- Mounts a fisheye camera in the side of a round motor pod on a drone, 160 a year.
- Pod wall: 1.4 mm ASA, outer radius 72 mm at the lens's height, tapering by 1 degree. It has a round window of 89.2 mm.
- Camera: flange 80 mm across and 3 mm thick, body 46 mm across and 38 mm deep behind it. The lens ends 10 mm in front of the flange's back face.
- Two 2.9 x 9.5 mm tapping screws hold the flange, 34 mm to each side of the lens.
- The lens should sit behind the pod's outer surface, yet see nearly the whole half-space.
- Rotor wash, rain, vibration. The camera must come out from the front.

A flat flange has to sit in a curved wall, so the part is a cup with a rim that follows the pod. The cup is 87 mm outside and 84 mm inside, which passes the 80 mm flange from the front. Its seat lies 58 mm from the pod's axis. The lens then ends at 68 mm, 4 mm behind the skin, and sees out to about 80 degrees from its axis.

The rim is 96 mm across and nearly 2 mm thick. It overlaps the window all round and gives the adhesive a face to seal on. The seat is 2 mm thick with a 47 mm hole for the camera's body. Two 7 mm bosses behind it give the screws 7 mm of depth.

A rim curved to a tapering pod is awkward to machine but easy to print, so it is PA12 from powder, painted.

CAD program (build123d, mm):

```python
"""Lens bezel. The pod's axis is z, and the pod narrows upward. The camera looks along +x, 111 mm below the origin."""

import math
from build123d import *

CAN_D = 146
CAN_Z = (-164, -54)
LENS_Z = -111
LENS_D = 84
LENS_SEAT = 58
CAN_DRAFT = 1
CAMERA_SCREW_Y = 34
PILOT = {2.9: 2.2, 3.5: 2.7, 4.2: 3.3, 4.8: 3.8}
CUT, KEEP = Mode.SUBTRACT, Mode.INTERSECT
SIDE = Plane.YZ
FRONT = Plane.XZ
ORIGIN = ((0, 0),)


def tan(degrees):
    return math.tan(math.radians(degrees))


def pair(x, y=0):
    return [(-x, y), (x, y)]


def outline(points):
    """A polygon; a third number rounds that corner."""
    area = sum(a[0] * b[1] - a[1] * b[0] for a, b in zip(points, [*points[1:], points[0]]))
    with BuildSketch() as sketch:
        Polygon(*[p[:2] for p in (points if area > 0 else points[::-1])], align=None)
        for x, y, radius in (p for p in points if len(p) == 3):
            fillet(sketch.vertices().sort_by_distance((x, y, 0))[0], radius)
    return sketch.sketch


def circles(d, at=ORIGIN):
    with BuildSketch() as sketch:
        with Locations(*at):
            Circle(d / 2)
    return sketch.sketch


def combined(*sketches, less=()):
    with BuildSketch() as sketch:
        for one in sketches:
            add(one)
        for one in less:
            add(one, mode=CUT)
    return sketch.sketch


def pad(sketch, plane, start, end, mode=Mode.ADD):
    """Extrudes a sketch between two offsets of a plane."""
    return extrude(plane.offset(start) * sketch, amount=end - start, dir=plane.z_dir, mode=mode)


def turned(profile, mode=Mode.ADD):
    """Revolves (radius, z) points about z."""
    return revolve(FRONT * outline(profile), Axis.Z, mode=mode)


EYE = [(0, LENS_Z)]


def can_radius(z):
    return CAN_D / 2 - (z - CAN_Z[0]) * tan(CAN_DRAFT)


def can_skin(inset):
    low, high = CAN_Z[0], CAN_Z[1] - inset
    with BuildPart() as part:
        turned([(0, low), (can_radius(low) - inset, low), (can_radius(high) - inset, high, 10 - inset), (0, high)])
    return part.part


screws = pair(CAMERA_SCREW_Y, LENS_Z)
with BuildPart() as rim:
    pad(circles(LENS_D + 12, EYE), SIDE, 30, CAN_D)
    add(can_skin(-0.04), mode=CUT)
with BuildPart() as part:
    pad(circles(LENS_D + 3, EYE), SIDE, LENS_SEAT - 2, CAN_D)
    add(rim.part)
    fillet(part.edges(Select.NEW).sort_by(SortBy.LENGTH)[-1], 0.6)
    add(can_skin(-2), mode=KEEP)
    pad(circles(7, screws), SIDE, LENS_SEAT - 7, LENS_SEAT)
    pad(circles(LENS_D, EYE), SIDE, LENS_SEAT, CAN_D, CUT)
    pad(combined(circles(47, EYE), circles(PILOT[2.9], screws)), SIDE, LENS_SEAT - 7, LENS_SEAT, CUT)

result = part.part
```
